- Holds the electrics inside a tug's control box and gives its cover something to screw to.
- Datum: the box's back plane, at the middle of its bottom edge. Sizes are across / up.
- Cover: 176 wide, 229 high, 90 deep outside, 1.5 mm sheet. Its side screws, M4, are 141 up and 60 forward.
- Mounting: four M5 screws at ±64 / 25 and 175.
- M4 screw pairs: motor controller +22 / 33 and 167; contactor −40 / 118 and 176; fuse block −40 / 64 and 102; resistor −38 / 17 and 49.
- Circuit board: lies flat, underside 209 up; M3 holes 96 × 62 apart, centred +20 across and 49 forward; 8 mm spacers.
- Cable way through the box's back, to be kept open: −87 to −74 / 11 to 119.
- Load: about 2 kg, of which the cover is 1.3 kg, shaken. Damp air. 20 a year.

Everything must be reached from the front once the cover is off, so the threads for the electrics and the cover are in this one piece and no nuts sit behind it. That sets the sheet at 4 mm, a full diameter for M4.

The back plate is 148 mm wide. Two side tabs, 40 mm high, fold forward to 72 mm and carry the cover's screws. Their outer faces are 172.4 mm apart, which leaves the cover 0.3 mm of play on each side.

A shelf, 108 mm wide, folds forward from the top at 201 mm. With the spacers it puts the board at 209 mm, near the top of the box. It reaches 86 mm forward and so stays 2.5 mm behind the cover's front.

S235 is laser-cut, bent three times and tapped, then zinc-plated against the damp. The holes for the mounting screws are 5.5 mm.

The model, in OpenSCAD:

```openscad
// Control chassis. The box's back plane is y = 0 and its bottom edge z = 285; forward is -y.

$fn = 96;
eps = 0.01;

SIDES = [-1, 1];
CLEAR_5 = 5.5;
PLAY = 0.3;
TAPPED_T = 4;
MOUNT_W = 128;
MOUNT_Z = [310, 460];
CASE_T = 1.5;
CASE_W = 176;
CASE_SCREW = [-60, 426];  // y from the box's back plane, and z
CHASSIS_W = 148;
CHASSIS_Z = [290, 474];
CHASSIS_TAB = [72, 40];
CHASSIS_SHELF = [-34, 74, 86, 486];
PCB_AT = [20, -49];
PCB_HOLES = [96, 62];
CONTROLLER_AT = [22, 385];
CONTROLLER_HOLES = 134;
CONTACTOR_AT = [-40, 432];
CONTACTOR_HOLES = 58;
BLADES_AT = [-40, 368];
BLADES_HOLES = 38;
PRECHARGE_AT = [-38, 318];
PRECHARGE_HOLES = 32;

MOUNTS = [for (s = SIDES, z = MOUNT_Z) [s * MOUNT_W / 2, z]];
GEAR = [
    [CONTROLLER_AT, CONTROLLER_HOLES],
    [CONTACTOR_AT, CONTACTOR_HOLES],
    [BLADES_AT, BLADES_HOLES],
    [PRECHARGE_AT, PRECHARGE_HOLES]
];
GEAR_SCREWS = [for (g = GEAR, s = SIDES) g[0] + [0, s * g[1] / 2]];
PCB_SCREWS = [for (u = SIDES, v = SIDES) PCB_AT + [u * PCB_HOLES[0] / 2, v * PCB_HOLES[1] / 2]];

t = TAPPED_T;
x = CASE_W / 2 - CASE_T - PLAY;  // outer face of the tabs
x0 = CHASSIS_SHELF[0];
x1 = CHASSIS_SHELF[1];
reach = CHASSIS_SHELF[2];
top = CHASSIS_SHELF[3];

// A rectangle with its corner at the origin rounded.
module rounded(size, r) {
    translate([r, r]) circle(r);
    translate([r, 0]) square([size[0] - r, size[1]]);
    translate([0, r]) square([size[0], size[1] - r]);
}

// The section of sheet t with legs along +x and +y, bent with an inside radius of t.
module bent(size, t) {
    difference() {
        rounded(size, 2 * t);
        translate([t, t]) rounded(size, t);
    }
}

module tabs() {
    for (m = [0, 1])
        mirror([m, 0])
            translate([x, 0]) rotate(180) bent([x, CHASSIS_TAB[0]], t);
}

module shelf() {
    translate([0, top]) rotate(180) bent([reach, top - CHASSIS_Z[0]], t);
}

module back_holes(points, d) {
    for (p = points)
        translate([p[0], -t / 2, p[1]])
            rotate([90, 0, 0])
                cylinder(d = d, h = t + 2 * eps, center = true);
}

difference() {
    union() {
        translate([-CHASSIS_W / 2, -t, CHASSIS_Z[0]])
            cube([CHASSIS_W, t, CHASSIS_Z[1] - CHASSIS_Z[0]]);
        translate([0, 0, CASE_SCREW[1]])
            linear_extrude(CHASSIS_TAB[1], center = true) tabs();
        translate([x0, 0, 0])
            rotate([90, 0, 90])
                linear_extrude(x1 - x0) shelf();
    }
    back_holes(MOUNTS, CLEAR_5);
    back_holes(GEAR_SCREWS, 4);
    translate([0, CASE_SCREW[0], CASE_SCREW[1]])
        rotate([0, 90, 0])
            cylinder(r = 2, h = CASE_W, center = true);
    for (p = PCB_SCREWS)
        translate([p[0], p[1], top - t - eps])
            cylinder(r = 1.5, h = t + 2 * eps);
}
```
